A small drone gears each motor down to its propeller, and this is the driving gear. The motor's shaft is 1 mm in diameter and points down; it sticks out 3.3 mm below the motor's face. The driven wheel is plastic and has 55 teeth, module 0.3, 20 degree pressure angle, and is made with 0.06 mm of backlash in the pair. Its axis is 10.05 mm away, and its teeth lie from 1.0 to 2.8 mm below the motor's face. The pod's floor is 3.8 mm below that face. The gear turns at up to 40,000 rpm and carries 1.1 mN m at the controller's current limit. It runs dry, beside a warm motor. With four in every drone we need 800,000 a year, so the price of each one counts.

The centre distance fixes the tooth count: 2 x 10.05 / 0.3 − 55 = 12. Acetal runs dry against a plastic wheel, and moulding makes teeth and bore in one shot at 800,000 a year. Both are formed in the same half of the mould, so they stay concentric.

The bore is 0.97 mm for a press fit on the 1 mm shaft, with limits of +0.02 and −0.04, so it grips even at its largest. The gear is 3.1 mm long. Less the 0.3 mm recess, that gives the press fit 2.8 mm to hold, more than the 1.8 mm that the wheel needs, and it leaves 0.2 mm to the motor's face.

The gate needs a place where its stub touches nothing. A recess of 2.4 mm, 0.3 deep, at the end away from the motor hides it and stops short of the wheel's teeth. With so few teeth the flanks are relieved below the base circle.

The part in CadQuery (millimetres):

```python
"""Pinion. Its z counts up toward the motor, from the end that lies 3.3 mm below the motor's face."""

import math
import cadquery as cq

DRAFT = 1.0
LIGHT_GRIP = 0.03
MODULE = 0.3
PINION_TEETH = 12
BACKLASH = 0.06
MOTOR_SHAFT_D = 1
PINION_L = 3.1
PINION_RECESS_D = 2.4
PINION_RECESS_L = 0.3


def slope(degrees):
    return math.tan(math.radians(degrees))


def polar(r, degrees):
    return r * math.cos(math.radians(degrees)), r * math.sin(math.radians(degrees))


def gear_outline(teeth, tip_r, undercut=0.0):
    """Involute teeth, 20 degrees; the first points along +x."""
    pitch_r = MODULE * teeth / 2
    base_r, root_r = pitch_r * math.cos(math.radians(20)), pitch_r - 1.25 * MODULE

    def half(r):
        roll = math.acos(min(base_r / r, 1))
        return math.degrees((math.pi * MODULE - BACKLASH) / 4 / pitch_r + slope(20) - math.radians(20) - math.tan(roll) + roll)

    flank = [(r, half(r)) for r in (base_r, (base_r + tip_r) / 2, tip_r)]
    foot = (root_r, half(base_r) - undercut)
    outline = cq.Workplane("XY")
    for k in range(teeth):
        turn = 360 * k / teeth
        up, down = ([polar(r, turn + way * a) for r, a in [foot] + flank] for way in (-1, 1))
        outline = outline.lineTo(*up[0]) if k else outline.moveTo(*up[0])
        outline = (
            outline.lineTo(*up[1])
            .threePointArc(up[2], up[3])
            .lineTo(*down[3])
            .threePointArc(down[2], down[1])
            .lineTo(*down[0])
        )
    return outline.close()


pinion = (
    gear_outline(PINION_TEETH, MODULE * (PINION_TEETH + 2) / 2, undercut=1.5)
    .moveTo(0, 0)
    .circle((MOTOR_SHAFT_D - LIGHT_GRIP) / 2)
    .extrude(PINION_L)
)

# the gate's stub stays in here, away from the motor
recess = cq.Solid.makeCone(PINION_RECESS_D / 2 + PINION_RECESS_L * slope(DRAFT), PINION_RECESS_D / 2, PINION_RECESS_L)
pinion = pinion.cut(cq.Workplane(obj=recess))

result = pinion
```
